- Seals the place where an arm leaves the two-part plastic housing of a spraying drone.
- The arm is an octagonal metal tube, 36 mm across flats. The collar is pushed on from its outer end.
- The housing has a 46 mm round hole on the arm's axis, half in each shell. Its outer face is 152 mm from the drone's centre at the joint and leans inward by 3° above and below it, the wall is 2 mm, and the shells stand 2.2 mm apart at the joint.
- Room along the arm: 8 mm inward from the housing's outer face, where the hub plates begin, and 45 mm outward.
- Sees mist, farm chemicals, sun and a garden hose; small vibration of the arm.
- 12,000 a year.

The collar must grip an octagon, fill a round hole made of two halves and give a little as the arm shakes. That calls for rubber, and EPDM stands sun and water. It is compression moulded, parted under the flange.

The bore is an octagon 34.9 mm across flats, 3 % under the arm's 36 mm, so it holds by its own stretch and needs no clip.

A 46 mm body fills the housing's hole and reaches 6 mm inward, 2 mm short of the hub plates. Outside, a 54 mm flange covers the hole's edge by 4 mm all round, and with it the ends of the joint between the shells. The flange is flat and the housing leans away from it, so it touches near the joint and stands 23 × tan 3° = 1.2 mm off at the hole's top and bottom. There it only sheds water, and the body seals: stretched over the arm, it would swell to nearly 47 mm, and the 46 mm hole squeezes it. From the flange the collar tapers to 46 mm, 7 mm out along the arm. The flange's rim has 24 shallow notches.

The part in build123d (millimetres):

```python
"""Root collar."""

from build123d import *

STRETCH = 0.97  # rubber eyes are moulded under size
COLLAR_D, COLLAR_FLANGE, COLLAR_IN, COLLAR_OUT, COLLAR_RIBS = 46, 54, 6, 7, 24
STUB_AF = 36


def octagon(across_flats):
    with BuildSketch() as sketch:
        RegularPolygon(across_flats / 2, 8, major_radius=False, rotation=22.5)
    return sketch.sketch


def turned(profile, axis=Axis.Z):
    """A solid of revolution from (radius, height) corners; about X, from (length, radius) corners."""
    with BuildPart() as part:
        with BuildSketch(Plane.XZ):
            with BuildLine():
                Polyline(*profile, close=True)
            make_face()
        revolve(axis=axis)
    return part.part


r, flange = COLLAR_D / 2, COLLAR_FLANGE / 2
with BuildPart() as part:
    add(turned([(0, -COLLAR_IN), (r, -COLLAR_IN), (r, 0), (flange, 0), (flange, 3), (r, COLLAR_OUT), (0, COLLAR_OUT)]))
    with BuildSketch(Plane.XY.offset(1)):
        with PolarLocations(flange, COLLAR_RIBS, 180 / COLLAR_RIBS):
            Rectangle(3, 3)
    extrude(amount=COLLAR_OUT, mode=Mode.SUBTRACT)
    extrude(octagon(STRETCH * STUB_AF), amount=COLLAR_OUT, both=True, mode=Mode.SUBTRACT)

result = part.part
```
